This fitting sits on a porcelain head and hangs the whole insulator from the ball of the unit above. It carries 120 kN at failure, outdoors. We need 300,000 a year, with no machining.

Datum: the head's flat top.
- Head: 76 mm across, corner radius 17; the shed begins 65 mm below the top. Cement, 2 mm thick at least, fills the joint, and metal may not touch porcelain.
- Ball above: IEC 60120 size 16, 32.3 mm across, 12.8 high, on a 16.6 mm shank; its lower end hangs at +20.3. It enters from the side, tilted.
- Lock: flat wire 5.5 mm high, centred at +14 under the ball. It slides 26 mm out at the back through a 17 × 7 mm opening in a wall whose faces lie 26 and 32 mm from the axis. Its loops are 23.3 mm wide.
- The unit above has a ring of 99.5 mm inside diameter, starting at +40.8, and round it a deeper one of 141.5 mm inside diameter, starting at +11.3. Neither may strike the cap before the ball is out.

The cap needs toughness, a cored socket and no machining, so it is ductile iron, sand cast with its parting through the axis, then galvanised. One core forms the bore, another the socket and window.

The bore is 82 mm at the mouth and widens above a lip sloping 4 mm in 10 mm, which hooks under the cement. Without friction, 120 kN on that slope gives 48 kN of hoop tension. A bead of about 230 mm² round the mouth takes it at some 210 MPa. Above it the wall is about 6 mm.

The socket room is 36 mm across and 22.6 mm high, with a roof of 23 mm radius to match the ball. The side entry is only 15.5 mm high, so a seated ball must sink 7.1 mm to escape. The neck slot is 20.2 mm wide, and its lips part at 45 degrees to let a tilted ball out sooner. A pocket 25 mm wide takes the lock's loops, and a recess at the back gives the 6 mm wall.

CAD program (CadQuery, mm):

```python
"""Cap. Heights run up the axis from the lower end of this insulator's own ball pin; the brief's datum, the head's flat top, is at 125.7."""

from math import cos, radians, sin, sqrt, tan
import cadquery as cq

SPACING = 146
HOLE_D = 40
HEAD_WALL = 18
HEAD_R = 17
BALL_H = 12.8
BALL_SEAT_R = 23
BLEND_R = 10
CEMENT_T = 3
CAP_TOP, CAP_CROWN, BOSS_D, BOSS_R, ENTRY_EDGE_R = 167, 1.2, 63, 5, 1.5
WAIST_D, WAIST_Z, WAIST_R = 68, 150, 40
CAP_WALL, FLOOR_T, BELL_Z, BELL_R = 6, 7.5, 122, 25
RIM_Z, RIM_RISE, BEAD_D, BEAD_H, BEAD_R = 63, 0.5, 118, 20, 4
LIP_W, LIP_LAND, LIP_H = 4, 3, 13
RECESS_X, RECESS_DROP, RECESS_R = -32, 8, 80
SLOT_W, ROOM_D, ROOM_H, ENTRY_H, ROOM_R = 20.2, 36, 22.6, 15.5, 3
LEAD_X, LEAD_ANGLE = 13, 13  # the entry's roof and floor open to its mouth, for a ball that comes in tilted
THROAT_X, THROAT_ANGLE = 19, 45  # the lips part early, so that the ball lifts out before its unit's ribs reach the cap
POCKET_X, POCKET_W, POCKET_R = -26, 25, 2  # takes the clip's loops when it is pulled
WINDOW_W, WINDOW_H, WINDOW_R = 17, 7, 1  # cored through the back wall for the clip
HOLE_RAD = HOLE_D / 2
HEAD_RAD = HOLE_RAD + HEAD_WALL
BORE_RAD = HEAD_RAD + CEMENT_T
BELL_RAD = BORE_RAD + CAP_WALL
FLOOR_Z = SPACING + BALL_H - ROOM_H
BORE_TOP = FLOOR_Z - FLOOR_T
BEAD_Z = RIM_Z + BEAD_H / 3
CLIP_Z = FLOOR_Z + WINDOW_H / 2


def outline(*corners):
    """A face through the corners (x, y) or (x, y, fillet radius)."""
    points = [corner[:2] for corner in corners]
    face = cq.Sketch().polygon(points + points[:1])
    for x, y, radius in (corner for corner in corners if len(corner) == 3):
        face = face.vertices(cq.selectors.NearestToPointSelector((x, y, 0))).fillet(radius).reset()
    return face


def symmetric_outline(*corners):
    """An outline of the corners and their mirror images about the x axis."""
    return outline(*corners, *[(x, -y, *radius) for x, y, *radius in reversed(corners)])


def turned(*corners):
    """An outline of (radius, height) corners, revolved about the axis."""
    return cq.Workplane("XZ").placeSketch(outline(*corners)).revolve(360, (0, 0), (0, 1))


def cap_body():
    """Bead, bell and socket boss, with a recess at the back for the clip's eye."""
    body = turned((0, RIM_Z), (BORE_RAD, RIM_Z), (BELL_RAD + LIP_W, RIM_Z + RIM_RISE, BEAD_R), (BEAD_D / 2, BEAD_Z, BEAD_R),
                  (BELL_RAD + LIP_W, RIM_Z + BEAD_H, BLEND_R), (BELL_RAD, BELL_Z, BELL_R), (WAIST_D / 2, WAIST_Z, WAIST_R),
                  (BOSS_D / 2, CAP_TOP - CAP_CROWN, BOSS_R), (0, CAP_TOP))
    recess = (
        cq.Workplane("XZ")
        .placeSketch(outline((RECESS_X, CAP_TOP), (RECESS_X, CLIP_Z - RECESS_DROP, BEAD_R), (-BEAD_D / 2, BELL_Z), (-BEAD_D / 2, CAP_TOP)))
        .revolve(360, (RECESS_X + RECESS_R, 0), (RECESS_X + RECESS_R, 1))
    )
    return body.cut(recess)


def cap_bore():
    """The room for the head; it widens above the lip that carries the cement."""
    return turned((0, RIM_Z), (BORE_RAD, RIM_Z), (BORE_RAD, RIM_Z + LIP_LAND, BEAD_R), (BORE_RAD + LIP_W, RIM_Z + LIP_H, BLEND_R),
                  (BORE_RAD, BORE_TOP, HEAD_R + CEMENT_T), (0, BORE_TOP))


def socket_section(height):
    """Half of the ball's passage: flat floor, upright wall, a roof of the ball's radius, and the neck slot."""
    def roof(x):
        return (x, FLOOR_Z + height - BALL_SEAT_R + sqrt(BALL_SEAT_R**2 - x**2))

    wire = (
        cq.Workplane("XY")
        .moveTo(0, FLOOR_Z)
        .lineTo(ROOM_D / 2, FLOOR_Z)
        .lineTo(*roof(ROOM_D / 2))
        .threePointArc(roof((ROOM_D + SLOT_W) / 4), roof(SLOT_W / 2))
        .lineTo(SLOT_W / 2, FLOOR_Z + BOSS_D)
        .lineTo(0, FLOOR_Z + BOSS_D)
        .close()
        .val()
    )
    return (
        cq.Sketch()
        .face(wire)
        .vertices(">X")
        .fillet(ROOM_R)
        .reset()
        .vertices(cq.selectors.NearestToPointSelector((*roof(SLOT_W / 2), 0)))
        .fillet(ROOM_R)
        .reset()
    )


def socket_room():
    """The clip's window and pocket, the ball's seat, and the low side entry with its lead-in."""
    room = (
        cq.Workplane("XY", origin=(0, 0, FLOOR_Z))
        .placeSketch(symmetric_outline((0, POCKET_W / 2), (POCKET_X, POCKET_W / 2, POCKET_R),
                                       (POCKET_X, WINDOW_W / 2, ENTRY_EDGE_R), (-BELL_RAD, WINDOW_W / 2)))
        .extrude(WINDOW_H)
        .faces("|Z")
        .edges()
        .fillet(WINDOW_R)
    )
    seat = cq.Workplane("YZ").placeSketch(socket_section(ROOM_H)).revolve(360, (0, 0), (0, 1))
    room = room.union(seat)

    entry = next(iter(socket_section(ENTRY_H))).moved(cq.Plane.named("YZ", (LEAD_X, 0, 0)).location)
    leads = [cq.Vector(cos(radians(angle)), 0, -sin(radians(angle))) * BELL_RAD for angle in (LEAD_ANGLE, -LEAD_ANGLE)]
    for path in (cq.Vector(-LEAD_X, 0, 0), *leads):
        half = cq.Workplane(obj=cq.Solid.extrudeLinear(entry, path))
        room = room.union(half.mirror("XZ", union=True))
    wedge = (
        cq.Workplane("XZ", origin=(LEAD_X, 0, FLOOR_Z + ROOM_R + 1))
        .polyline([(0, 0), *[(lead.x, lead.z) for lead in leads]])
        .close()
        .extrude(ROOM_D / 2, both=True)
    )

    cheek_x = THROAT_X + (ROOM_D - SLOT_W) / 2 / tan(radians(THROAT_ANGLE))
    throat = (
        cq.Workplane("XY", origin=(0, 0, FLOOR_Z + ROOM_R + 1))
        .placeSketch(symmetric_outline((BELL_RAD, ROOM_D / 2), (cheek_x, ROOM_D / 2, ROOM_R),
                                       (THROAT_X, SLOT_W / 2, ROOM_R), (0, SLOT_W / 2)))
        .extrude(BOSS_D)
    )
    return room.union(wedge).union(throat)


def socketed_body():
    """The cap's body with the socket cut in and the edges of its mouths rounded."""
    body, room = cap_body(), socket_room()
    skins = [body.shells().val(), room.shells().val()]

    def on_mouth(edge):
        middle = cq.Vertex.makeVertex(*edge.positionAt(0.5).toTuple())
        return all(middle.distance(skin) < 0.01 for skin in skins)

    return body.cut(room).edges().filter(on_mouth).fillet(ENTRY_EDGE_R)


result = socketed_body().cut(cap_bore())
```
